A bought gripper has a different bolt pattern from the robot's tool face; this part goes between them. Datum: tool face z = 0, z outward.

- Tool face, ISO 9409-1-50-4-M6: Ø63, recess Ø31.5 × 6, four M6 threads 9 mm deep on Ø50 at 45° to the axes, Ø6 pin hole at x = −25
- Gripper foot: Ø63, pilot Ø17.9 × 2 high, two M4 × 16 screws at y = ±25 through 8 mm of foot, Ø3 pin hole at x = 20
- The gripper covers the whole outer face, so the M6 screws go in first
- Height up to 25 mm
- Carries 5 kg, 186 mm from the tool face, and a 0.8 kg gripper: about 15 N m in a fast swing
- Oil mist
- 2,000 a year

Both patterns fit in one Ø63 disc because they lie at different angles: M6 at 45°, M4 on the Y axis. It is turned from 6061-T6 bar, drilled from both faces and anodised.

The M6 heads must vanish under the gripper. They sit in Ø11 counterbores that leave 8.5 mm of floor, so a 16 mm screw has 7.5 mm in the tool face's thread and does not bottom. The counterbores leave 1 mm of wall to the rim, and the outer face's chamfer is only 0.4 mm, which leaves 0.6 mm of wall there. A 1 mm chamfer would thin it to nothing and make four feather edges, which tear in machining and can cut a finger.

A spigot, Ø31.44 × 4, centres the disc in the tool face, and a Ø6 dowel sets its angle. On the other side a Ø18 recess, 2.5 mm deep, takes the gripper's pilot and a Ø3 pin its angle. The M4 threads are 9.2 mm deep for 8 mm of screw. In a fast swing the two M4 together see about 15,000 / 31.5 = 480 N. The disc is 22 mm high.

The part in build123d (millimetres):

```python
"""Gripper adapter."""

from functools import cache
from math import radians, tan
from types import SimpleNamespace as Sizes
from build123d import *

LEAD = 0.4  # lead-in chamfer
PILOT = 0.03  # radial play of a spigot
POINT = tan(radians(20))  # height of a 140 degree drill point over its radius
THREADS = {  # ISO 261 coarse threads, ISO 273 clearance holes, ISO 4762 heads
    2: Sizes(pitch=0.4, core=1.6, clear=2.4, head=3.8, key=1.5, sink=4.2),
    3: Sizes(pitch=0.5, core=2.5, clear=3.4, head=5.5, key=2.5, sink=6),
    4: Sizes(pitch=0.7, core=3.3, clear=4.5, head=7, key=3, sink=8),
    6: Sizes(pitch=1, core=5, clear=6.6, head=10, key=5, sink=11),
    8: Sizes(pitch=1.25, head=13, key=6),
    12: Sizes(pitch=1.5, core=10.5),  # fine pitch
}
RUN_OUT = 1.7  # pitches drilled below a tap
CLOCK_PIN = Sizes(d=3, long=8, hole=5, free_d=3.1)  # sets the angle of the gripper on its adapter
TOOL = Sizes(spigot_r=31.5, spigot=6.5, recess_r=15.75, recess=6, bolt_r=25, m=6, tap=9, pin_d=6, pin_deep=6.5, edge=1,  # ISO 9409-1-50-4-M6
             floor=-69.5, socket_z=-61.5, flat=35, flat_wide=14, socket_m=8, socket_core=7, board_r=26, spacer=2, screws=43, screw=8, screw_tap=5.2,
             sockets=dict(J2=(20, 140), J4=(21, 220), J5=(4, 0)), tie_r=7, tie_d=2.8, tie_holes=5.6)
ADAPTER = Sizes(high=22, spigot=4, grip=8.5, screw=16, dowel=12, seat_r=9, seat=2.5, tap=9.2, pin_x=20)
GRIPPER = Sizes(wide=60, deep=36, corner=3, high=40, foot=8, screws=50, screw=16, stroke=6, gap=1, piston=25, newtons=250,
                cover=(-8, 24), cover_size=(30, 22), seam=0.6, plugs=(17, 31), plug_d=8, air=(-16, 20), air_drop=40, air_turn=75, air_socket=12)


def profile(points):
    """A half section through (radius, z), to be revolved about Z."""
    with BuildSketch(Plane.XZ) as section:
        Polygon(*points, align=None)
    return section.sketch


def polar(r, angle, z=0):
    return Rot(0, 0, angle) * Pos(r, 0, z)


def circle_of(r, count, z=0):
    """Evenly spaced places, half a step off the X axis."""
    return [polar(r, (k + 0.5) * 360 / count, z) for k in range(count)]


FLIP = Rot(180, 0, 0)


def drilled_depth(m, tap):
    return tap + RUN_OUT * THREADS[m].pitch


@cache
def tapped(m, tap):
    """A blind tapped hole down from the origin."""
    core, deep = THREADS[m].core / 2, drilled_depth(m, tap)
    with BuildPart() as hole:
        revolve(profile([(0, 0), (m / 2, 0), (m / 2, -tap), (core, -tap), (core, -deep), (0, -deep - core * POINT)]), Axis.Z)
    return hole.part


@cache
def drilled(d, deep, point=0):
    """A plain hole down from the origin."""
    with BuildPart() as hole:
        revolve(profile([(0, 0), (d / 2, 0), (d / 2, -deep), (0, -deep - d / 2 * point)]), Axis.Z)
    return hole.part


def placed(shape, places):
    return [place * shape for place in places]


def pair(place, apart):
    return [place * Pos(0, side * apart / 2, 0) for side in (-1, 1)]


ADAPTER_PIN = Pos(-TOOL.bolt_r, 0, 0) * FLIP
GRIPPER_PIN = Pos(ADAPTER.pin_x, 0, ADAPTER.high)


def adapter_outline():
    """The outer face's chamfer is small, to leave some wall beside the counterbores."""
    r, pilot_r, top = TOOL.spigot_r, TOOL.recess_r - PILOT, ADAPTER.high
    return [(0, -ADAPTER.spigot), (pilot_r - LEAD, -ADAPTER.spigot), (pilot_r, LEAD - ADAPTER.spigot), (pilot_r, 0), (r - LEAD, 0), (r, LEAD), (r, top - LEAD), (r - LEAD, top),
            (ADAPTER.seat_r + LEAD, top), (ADAPTER.seat_r, top - LEAD), (ADAPTER.seat_r, top - ADAPTER.seat), (0, top - ADAPTER.seat)]


def gripper_holes(z):
    return pair(Pos(0, 0, z), GRIPPER.screws)


bolts = circle_of(TOOL.bolt_r, 4, ADAPTER.high)
with BuildPart() as adapter:
    revolve(profile(adapter_outline()), Axis.Z)
    add(placed(drilled(THREADS[TOOL.m].clear, ADAPTER.high), bolts), mode=Mode.SUBTRACT)
    add(placed(drilled(THREADS[TOOL.m].sink, ADAPTER.high - ADAPTER.grip), bolts), mode=Mode.SUBTRACT)
    add(ADAPTER_PIN * drilled(TOOL.pin_d, TOOL.pin_deep + 0.5, POINT), mode=Mode.SUBTRACT)
    add(placed(tapped(4, ADAPTER.tap), gripper_holes(ADAPTER.high)), mode=Mode.SUBTRACT)
    add(GRIPPER_PIN * drilled(CLOCK_PIN.d, CLOCK_PIN.hole, POINT), mode=Mode.SUBTRACT)

result = adapter.part
```
